- Holds the far end of a carrying handle above a battery on a crawler's deck.
- Datum: deck centre for x and y, deck top for z.
- The handle bar ends at y 91, with its axis at x -219.5, z 115 and an M6 thread in its end.
- The deck offers an M5 thread at x -143 and a countersunk M5 hole from below at x -180, both at y 97.35.
- The deck's corner is cut off: at this part's outer face it ends at x -203.
- The battery reaches y 90 and is changed past this part.
- Load: half of the handle's 400 N, upward.
- Outdoor use; 30 a year.

The handle hangs out beyond the deck's cut corner, so the upright must lean. A profile laser-cut from plate does that without bends. Its foot ends at x -201, on the deck, and the column slopes out to the bar.

I use 12.7 mm 6061. That takes the countersunk head of the bar's M6 screw and leaves 3.8 mm beside an M5 thread in the edge. The inner face stands at y 91, 1 mm from the battery.

Pulling up 200 N at x -219.5 tips the part about its inner toe at x -136. The screw at -180 then holds 200 × 83.5 / 44 = 380 N. It comes from below into a thread 14 mm deep. The screw at -143 goes down through a tongue only 10 mm high, where a key reaches it.

Stress in the column is low, so two holes of 16 and 12 mm lighten it.

The model, in build123d:

```python
"""Far left upright, drawn lying down: x as on the deck, y up from the deck's top, and z from the outer face, at the deck's y 103.7, toward the battery."""

import math
from functools import cache
from typing import NamedTuple
from build123d import *

HANDLE_TOP = 125  # above the deck
LEFT_T = 12.7
LEFT_FOOT = 10
LEFT_SCREWS = (-143, -180)
LEFT_BAR_AT = (-219.5, 115)
LEFT_LIGHTENING = [(-193, 46, 16), (-203, 72, 12)]
THUMB_AT = (-195, 20)
UP, DOWN = (0, 0, 1), (0, 0, -1)
COARSE = {3: 0.5, 4: 0.7, 5: 0.8, 6: 1, 10: 1.5}
CLEARANCE = {3: 3.4, 4: 4.5, 5: 5.5, 6: 6.6}
SUNK = 2.24  # head of an ISO 10642 screw over its thread
POINT = 0.3  # height of a drill's point over its diameter


class Holes(NamedTuple):
    """Like holes: their mouths, and the way into the piece."""

    kind: str
    d: float
    depth: float
    at: tuple
    along: tuple
    blind: bool = False
    pitch: float = 0
    head: float = 0
    head_depth: float = 0

    @property
    def drilled_depth(self):
        return self.depth + (3 * self.pitch if self.kind == "tapped" else 1.5 * (self.kind == "reamed")) * self.blind

    @property
    def drilled_d(self):
        return round(self.d - (self.pitch if self.kind == "tapped" else 0.2 * (self.kind == "reamed")), 1)


def on(z, points):
    return [(x, y, z) for x, y in points]


def drilled(d, depth, at, along=DOWN):
    return Holes("drilled", d, depth, tuple(at), along)


def clear(size, depth, at, along=DOWN):
    return drilled(CLEARANCE[size], depth, at, along)


def tapped(size, depth, at, along=DOWN, blind=False, pitch=0):
    return Holes("tapped", size, depth, tuple(at), along, blind, pitch or COARSE[size])


def sunk(size, depth, at, along=DOWN):
    return Holes("sunk", CLEARANCE[size], depth, tuple(at), along, head=round(SUNK * size, 2))


def outline(corners):
    """A polygon; a corner (x, y, r) is rounded."""
    with BuildSketch() as sketch:
        with BuildLine():
            Polyline([c[:2] for c in corners], close=True)
        make_face()
        for r in sorted({c[2] for c in corners if len(c) > 2}):
            fillet([v for v in sketch.vertices() if any(c[2:] == (r,) and math.dist(c[:2], (v.X, v.Y)) < 1e-4 for c in corners)], r)
    return sketch.sketch


def turned(profile):
    """A body of revolution about z through the points (r, z)."""
    with BuildPart() as part:
        revolve(Plane.XZ * outline(profile), Axis.Z)
    return part.part


def hole_shape(h):
    r, core = h.d / 2, h.drilled_d / 2
    mouth = {"sunk": [(h.head / 2, 0), (r, h.head / 2 - r)], "counterbored": [(h.head / 2, 0), (h.head / 2, h.head_depth), (r, h.head_depth)]}.get(h.kind, [(r, 0)])
    end = [(core, h.depth), (core, h.drilled_depth), (0, h.drilled_depth + 2 * POINT * core)] if h.blind else [(0, h.depth)]
    return turned([(0, 0), *mouth, (r, h.depth), *end])


def drill(groups):
    """Cuts the holes into the piece that is being built."""
    for h in groups:
        shape = hole_shape(h)
        with Locations(*[Plane(p, z_dir=h.along).location for p in h.at]):
            add(shape, mode=Mode.SUBTRACT)


def upright(corners, lightening, thickness, holes):
    with BuildPart() as part:
        with BuildSketch():
            add(outline(corners))
            for x, y, d in lightening:
                with Locations((x, y)):
                    Circle(d / 2, mode=Mode.SUBTRACT)
        extrude(amount=thickness)
        drill(holes)
    return part.part


def left_upright_holes(far):
    outer, inward = (0, UP) if far else (LEFT_T, DOWN)
    return [sunk(6, LEFT_T, on(outer, [LEFT_BAR_AT]), inward), clear(5, LEFT_FOOT, [(LEFT_SCREWS[0], LEFT_FOOT, LEFT_T / 2)], (0, -1, 0)),
            tapped(5, 14, [(LEFT_SCREWS[1], 0, LEFT_T / 2)], (0, 1, 0), blind=True)] + [clear(4, LEFT_T, on(outer, [THUMB_AT]), inward)] * (not far)


def left_upright(far):
    return upright([(-201, 0, 1), (-136, 0, 1), (-136, LEFT_FOOT, 1), (-162, LEFT_FOOT, 2), (-208, HANDLE_TOP - 8, 2), (-212, HANDLE_TOP, 2), (-229, HANDLE_TOP, 2), (-229, HANDLE_TOP - 16, 4)],
                   LEFT_LIGHTENING, LEFT_T, left_upright_holes(far))


@cache
def make_far_left_upright():
    return left_upright(True)


result = make_far_left_upright()
```
